This panel closes the rear of a hinged lid and carries its hinges. Datum: the hinge pin's line at the lid's middle; x to the right, heights from the pin, in mm.

- The outer face lies 1.6 ahead of the pin. The lid's sides have their inner faces at x ±102; its top begins at height 20; the case ends at height −2.
- Hinge screws, 2 x 6, pass a 1.2 leaf at height 7, x ±73 and ±89. They must not come through.
- Parked drumstick tails reach to within 7.5 of the outer face's plane, between x −65 and −34, up to height 9.5. Leave at least 3 in front of them.
- The open lid rests on the hinges' stops. The worst moment there is 0.6 N m over both hinges.
- Quantity 10 a year, for dry rooms.

Two needs pull against each other: the hinge screws want depth, and the stick tails want room. A 3 mm panel would clear the tails, but the screws reach 4.8 mm into the wood and would come through. At 6 mm they are covered, yet only 1.5 mm is left to the tails.

So the panel is 6 mm thick and has a local recess in its inner face, 36 x 11 mm and 2 mm deep, open at the lower edge. That gives 3.5 mm in front of the tails, 2 mm or more beside them and 3.5 mm above.

I choose plywood because its plies hold short screws in the face better than fibreboard. With the screws 7 mm from the leaf's end, 0.6 N m makes about 0.6 / (4 × 0.007) = 21 N on each of the four.

The panel is 204 x 18 mm. It fits between the lid's sides and leaves 4 mm above the case. The recess has 3.2 mm corners, which suit a 6 mm cutter, and the screws get 1.5 mm pilots.

CAD program (build123d, mm):

```python
"""Lid rear, lying on its outer face (z = 0), with z towards the lid's inside. x runs from the lid's middle, y up from the lower edge, which lies 2 above the hinge pin."""

from build123d import *

SMALL_PILOT = 1.5
BOARD = 3  # fibreboard
WIDTH = 210
REAR_H = 165
RECESS_X = (38, 82)
HINGE_X = (24, 186)
HINGE_GAP = 4
HINGE_SCREW_IN = 7
HINGE_SCREW_X = (-8, 8)
HINGE_Z = REAR_H + HINGE_GAP / 2
LID_RIM = REAR_H + HINGE_GAP
LID_REAR_T, LID_REAR_H = 6, 18
TAIL_ROOM_W, TAIL_ROOM_H, TAIL_ROOM_D, TAIL_ROOM_R = 36, 11, 2, 3.2  # leaves the parked sticks' tails 3.5 in front and above, and 2 or more beside
TAIL_ROOM_X = RECESS_X[0] + TAIL_ROOM_W / 2 - WIDTH / 2  # from the lid's middle
LID_X = (BOARD, WIDTH - BOARD)  # inner faces of its sides
Z = Vector(0, 0, 1)


def facing(way, x=0, y=0, z=0):
    """A place whose z points that way."""
    return Plane((x, y, z), z_dir=way).location


def drill(way, points, d, depth=None, sink=None):
    """Holes in the face that looks that way."""
    with Locations(*[facing(way, *point) for point in points]):
        if sink:
            CounterSinkHole(d / 2, sink / 2, depth, counter_sink_angle=90)
        else:
            Hole(d / 2, depth)


HINGE_SCREWS = [x + dx for x in HINGE_X for dx in HINGE_SCREW_X]


def tail_room(y):
    """The recess behind the parked sticks, open at the lid's rim, which lies at y."""
    with Locations((TAIL_ROOM_X, y)):
        RectangleRounded(TAIL_ROOM_W, 2 * TAIL_ROOM_H, TAIL_ROOM_R)


with BuildPart() as rear:
    Box(LID_X[1] - LID_X[0], LID_REAR_H, LID_REAR_T, align=(Align.CENTER, Align.MIN, Align.MIN))
    with BuildSketch(Plane.XY.offset(LID_REAR_T)):
        tail_room(0)
    extrude(amount=-TAIL_ROOM_D, mode=Mode.SUBTRACT)
    drill(-Z, [(x - WIDTH / 2, HINGE_Z + HINGE_SCREW_IN - LID_RIM, 0) for x in HINGE_SCREWS], SMALL_PILOT)

result = rear.part
```
